At a robot's elbow the upper arm ends in a fork, and this part is the skin over one prong. The datum is the elbow axis at the arm's middle: x outward along it, y rearward, z up the arm. The prong's metal is a 68 mm round on the axis, from x 36.5 to 43.5, and a web that rises from it between y −12.5 and 26, out to x 43.5 up to z 43 and to x 40 above. In a 10 mm pocket of the web is an M3 thread facing outward at x 38, y 14, z 54. Inside x 36 a 74 mm round joint turns with the forearm, whose own cover, 79 mm across, reaches to x 27.5. Outside x 28 the upper arm's cover ends at z 64.3, there 43.3 mm out from the middle and from y −22 to 44.6; inside x 28 its rear runs on down to about z 24. The folded forearm needs the front kept behind a plane from y −22 at that edge, falling back 13° downward, except for the round of the elbow itself. It must survive knocks and be painted; 200 are needed yearly.

This is a small, curved cap with close gaps, and 200 a year don't pay for a mould. I print it in resin, which holds a 2 mm wall and fine edges and needs little sanding before paint.

It is a cup, open toward the forearm, that goes on from the side. Round the axis it is 79 mm outside, level with the forearm's cover, and 75 inside, which leaves 0.5 mm round the turning joint. Its end wall is at x 46.3, 0.8 mm clear of the metal's round, and has a 3.5 mm rounded rim for knocks. The open edge starts at x 28.3, 0.8 mm from the forearm.

Above the round it runs up to z 64 and meets the upper arm's cover with a 0.3 mm seam. Its front follows the 13° plane, so the forearm can fold. Inside, it passes the rear edge of the metal's web by only 0.1 to 0.2 mm; a touch there does no harm, for neither moves.

One screw carries so light a part. It passes a 9 mm boss with 3 mm of resin under the head, which sits sunk in a 6.2 mm hole.

Alone, though, that screw doesn't keep the cheek from turning about it. A knock could swing it until the 0.3 mm seam closes at its rear end, 29 mm behind the screw; the cup, 56 mm from the screw, would then have moved 0.58 mm and would rub on the turning joint. So the cup has two ribs inside, 4 mm wide, in front and behind at the height of the axis, from x 37 to the end wall and 68.4 mm apart: they meet the fixed round after 0.2 mm, before the 0.5 mm round the turning joint is used up.

CAD program (FreeCAD, mm):

```python
"""Elbow drive cheek. The origin is the shoulder's centre; the brief's datum on the elbow axis lies at y -8, z -228."""

import math
import FreeCAD as App
import Part
from FreeCAD import Vector

TWIST_SEAM, UPPER_ARM, ELBOW_AHEAD = 80, 228, 8  # from the shoulder's centre
CLEAR = {3: 3.2}  # ISO 273, fine
COVER_BOSS = 9
COVER_FLOOR = 3
SEAM = 0.3  # between two covers
ARM_D = 78
ELBOW_D = 79
ELBOW_W, FORK_GAP = 92, 56
ARM_WALL = 2
X = Vector(1, 0, 0)
FAR = 2000


def block(xs, ys, zs):
    return Part.makeBox(xs[1] - xs[0], ys[1] - ys[0], zs[1] - zs[0], Vector(xs[0], ys[0], zs[0]))


def eased(rows, count, steps):
    """Rows at even steps, on curves that pass through the given ones without overshoot."""
    rates = [[(v - u) / h for u, v in zip(a, b)] for a, b, h in zip(rows, rows[1:], steps)]
    slopes = [rates[0], *([2 * p * q / (p + q) if p * q > 0 else 0 for p, q in zip(a, b)] for a, b in zip(rates, rates[1:])), rates[-1]]
    out = []
    for i in range(count):
        s, k = i * sum(steps) / (count - 1), 0
        while k < len(steps) - 1 and s > steps[k]:
            s, k = s - steps[k], k + 1
        t, h = s / steps[k], steps[k]
        out.append([(1 + 2 * t) * (1 - t) ** 2 * a + t * (1 - t) ** 2 * h * p + t * t * (3 - 2 * t) * b + t * t * (t - 1) * h * q
                    for a, b, p, q in zip(rows[k], rows[k + 1], slopes[k], slopes[k + 1])])
    return out


def strides(rows, columns):
    return [math.hypot(b[0] - a[0], max(abs(b[i] - a[i]) for i in columns)) for a, b in zip(rows, rows[1:])]


def oval(z, x0, x1, y0, y1, n, count=32):
    """Evenly spaced points round a superellipse; n is 2 for an ellipse and 6 for nearly a box."""
    power = lambda v: math.copysign(abs(v) ** (2 / n), v) if abs(v) > 1e-9 else 0
    fine = [Vector((x0 + x1) / 2 + (x1 - x0) / 2 * power(math.cos(t)), (y0 + y1) / 2 + (y1 - y0) / 2 * power(math.sin(t)), z)
            for t in (k * math.pi / 200 for k in range(401))]
    run = [0.0]
    for a, b in zip(fine, fine[1:]):
        run.append(run[-1] + (b - a).Length)
    points, i = [], 0
    for k in range(count):
        s = run[-1] * (k + 0.5) / count
        while run[i + 1] <= s:
            i += 1
        points.append(fine[i] + (fine[i + 1] - fine[i]) * ((s - run[i]) / (run[i + 1] - run[i])))
    return points


def inward(rings, wall):
    """The rings moved into the body by the wall, square to its surface."""
    way = lambda u, v: (v - u).normalize() if (v - u).Length > 1e-9 else Vector()
    out = []
    for i, points in enumerate(rings):
        before, after, row = rings[max(i - 1, 0)], rings[min(i + 1, len(rings) - 1)], []
        for j, p in enumerate(points):
            a, b = points[j - 1], points[(j + 1) % len(points)]
            normal = (way(a, p) + way(p, b)).cross(way(before[j], p) + way(p, after[j])).normalize()
            row.append(p - normal * wall)
        out.append(row)
    return out


def skin(rings):
    """A smooth solid through rings of points that rise along Z."""
    wires = []
    for r in rings:
        curve = Part.BSplineCurve()
        curve.interpolate(Points=r, PeriodicFlag=True, Parameters=[float(k) for k in range(len(r) + 1)])
        curve.setOrigin(len(r) // 2)  # the seam runs down the -X side, clear of the cheek
        wires.append(Part.Wire([curve.toShape()]))
    return Part.makeLoft(wires, True, False, False, 8)


def limb(rows, wall=0, count=18):
    """A smooth solid through rows (z, x0, x1, y0, y1, n); with a wall, its room, which runs past each end."""
    rings = [oval(*r) for r in eased(rows, count, strides(rows, (1, 2, 3, 4)))]
    if wall:
        rings = inward(rings, wall)
        for k, z in ((0, rows[0][0] - 2), (-1, rows[-1][0] + 2)):
            rings[k] = [Vector(p.x, p.y, z) for p in rings[k]]
    return skin(rings)


def barrel(at, d, length, edge):
    """A cylinder along X from a point, with a rounded far end."""
    r, x = d / 2, at.x + length
    straight = Part.makeCylinder(r, length - edge, at, X)
    a = Vector(x - edge, at.y, at.z)
    b = Vector(x, at.y, at.z)
    c = Vector(x, at.y + r - edge, at.z)
    e = Vector(x - edge, at.y + r, at.z)
    k = edge * math.sqrt(0.5)
    middle = Vector(x - edge + k, at.y + r - edge + k, at.z)
    profile = Part.Wire([
        Part.LineSegment(a, b).toShape(),
        Part.LineSegment(b, c).toShape(),
        Part.Arc(c, middle, e).toShape(),
        Part.LineSegment(e, a).toShape(),
    ])
    rim = Part.Face(profile).revolve(at, X, 360)
    return straight.fuse(rim)


def half_space(origin, lean):
    """All that lies on the -Y side of a plane through the origin given, which leans about X."""
    box = block((-FAR, FAR), (-FAR, 0), (-FAR, FAR))
    box.Placement = App.Placement(origin, App.Rotation(X, lean)) * box.Placement
    return box


ELBOW_CENTRE = Vector(0, -ELBOW_AHEAD, -UPPER_ARM)
WEB_X = 40
CHEEK_SEAT = Vector(WEB_X - 2, 6, -174)
UPPER_ROWS = [(-UPPER_ARM, -46, 46, -40, 27, 7), (-200, -46, 46, -38, 30, 7), (-184, -46, 46, -38, 33, 6.4), (-168, -44, 44, -38, 36, 4.4), (-145, -40, 40, -39, 38.6, 2.5),
              (-122, -39, 39, -39, 39, 2), (-TWIST_SEAM - 0.5, -39, 39, -39, 39, 2)]
SCOOP_Z, SCOOP = -125, 13  # where the flat for the folded forearm starts, and its lean; it starts under the reducer
CHEEK_TOP = -164
RIB_X, RIB_R, RIB_W = 37, 34.2, 4  # where the ribs start, how far they stay from the elbow's axis, and their width; the link's round has a radius of 34


def upper_arm_body(wall):
    """The upper arm's outside at the elbow; with a wall, the room inside it."""
    lean = Vector(0, -math.cos(math.radians(SCOOP)), -math.sin(math.radians(SCOOP)))
    body = limb(UPPER_ROWS, wall)
    body = body.cut(half_space(Vector(0, -ARM_D / 2, SCOOP_Z) - lean * wall, SCOOP))
    return body.fuse(barrel(ELBOW_CENTRE, ELBOW_D - 2 * wall, ELBOW_W / 2 + 0.3 - wall, 3.5 - wall))


outer = upper_arm_body(0)
room = upper_arm_body(ARM_WALL)

for way in (-1, 1):  # ribs that keep the cheek from turning about its screw; they run 1 into the round wall and 0.7 into the end wall
    ys = sorted((way * RIB_R - ELBOW_AHEAD, way * (ELBOW_D / 2 - 1) - ELBOW_AHEAD))
    room = room.cut(block((RIB_X, ELBOW_W / 2 - 1), ys, (-UPPER_ARM - RIB_W / 2, -UPPER_ARM + RIB_W / 2)))

cheek = outer.common(block((FORK_GAP / 2 + SEAM, FAR), (-FAR, FAR), (-FAR, CHEEK_TOP)))
cheek = cheek.cut(room)
cheek = cheek.fuse(Part.makeCylinder(COVER_BOSS / 2, 40, CHEEK_SEAT, X).common(outer))
cheek = cheek.cut(Part.makeCylinder(CLEAR[3] / 2, 40, CHEEK_SEAT, X))
cheek = cheek.cut(Part.makeCylinder(6.2 / 2, 40, CHEEK_SEAT + X * COVER_FLOOR, X))

result = max(cheek.Solids, key=lambda s: s.Volume)
Part.show(result)
```
